This part ends a rigid 1 inch gas or pure-water tube and seals flat against a valve body, which must slide out sideways. Measured from the sealing face, the butt weld to the tube (25.4 mm outside, 1.65 mm wall) lies at most 50 mm away, and the weld head clamps 19.1 mm of straight outside next to it. At the face, the body has a 20.6 mm passage, a polymer ring sealing at 28 mm diameter and a metal stop around it. A loose nut pulls the part up from behind; its thread passes 39.9 mm, and its lip has a 31.1 mm hole with a 0.5 mm chamfer. Pressure reaches 150 bar cold, which puts 9.2 kN on the nut, and stress may reach 60% of yield. The bore must be Ra 0.3 µm or smoother, without ledges. We need 3,000 a year, with no money for dies.

The thin weld end settles the steel. At its thinnest, 1.575 mm, it sees 111 MPa at 150 bar, too much for plain 316L at 170 MPa yield. Bar dual-certified as 316/316L, with 205 MPa, works at 54%.

The part is turned from 40 mm bar, since dies are ruled out. A 39.6 mm flange passes the nut's thread, and its 8 mm thickness carries the 9.2 kN at 12 MPa shear. A 30.75 mm step behind it centres the nut's lip and gives a collet something stiff to hold while the face is finished. The 0.4 mm corner radius clears the nut's chamfer.

Inside the step, the bore widens from 20.6 to 22.1 mm along a cone, so it matches both the body's passage and the tube's bore. Of the 41.2 mm length, 24.2 mm is straight stub for the weld head. The weld end has no chamfer. Only the bore is electropolished; the face stays as finely turned, to keep it flat.

CAD program (OpenSCAD, mm):

```openscad
// Gland. Axis along z, sealing face on z = 0.

$fn = 96;

TUBE_D = 25.4;
TUBE_WALL = 1.65;
TUBE_BORE = TUBE_D - 2 * TUBE_WALL;
LENGTH = 41.2;
FLANGE_D = 39.6;
FLANGE_T = 8.0;
STEP_MAX = 30.8;  // centres the nut
STEP_BAND = 0.1;  // h10
STEP_D = STEP_MAX - STEP_BAND / 2;  // drawn and turned in the middle of its band
STEP_L = 7.5;
STEP_END = FLANGE_T + STEP_L;
MOUTH_D = 20.6;
CONE_START = FLANGE_T;
CONE_END = STEP_END;
BLEND_R = 1.5;  // root of the stub
SHOULDER_R = 0.4;  // root of the shoulder, cleared by the nut's chamfer
EDGE_R = 0.4;  // edges of flange and step
MOUTH_R = 0.2;

// Quarter arc around the centre [x, z], from angle a to angle b
function arc(x, z, r, a, b) =
    let (n = $fn / 4)
    [for (i = [0:n]) let (t = a + (b - a) * i / n) [x + r * cos(t), z + r * sin(t)]];

module section() {
    polygon(concat(
        arc(MOUTH_D / 2 + MOUTH_R, MOUTH_R, MOUTH_R, 180, 270),
        arc(FLANGE_D / 2 - EDGE_R, EDGE_R, EDGE_R, 270, 360),
        arc(FLANGE_D / 2 - EDGE_R, FLANGE_T - EDGE_R, EDGE_R, 0, 90),
        arc(STEP_D / 2 + SHOULDER_R, FLANGE_T + SHOULDER_R, SHOULDER_R, 270, 180),
        arc(STEP_D / 2 - EDGE_R, STEP_END - EDGE_R, EDGE_R, 0, 90),
        arc(TUBE_D / 2 + BLEND_R, STEP_END + BLEND_R, BLEND_R, 270, 180),
        [
            [TUBE_D / 2, LENGTH],
            [TUBE_BORE / 2, LENGTH],
            [TUBE_BORE / 2, CONE_END],
            [MOUTH_D / 2, CONE_START],
        ]
    ));
}

rotate_extrude() section();
```
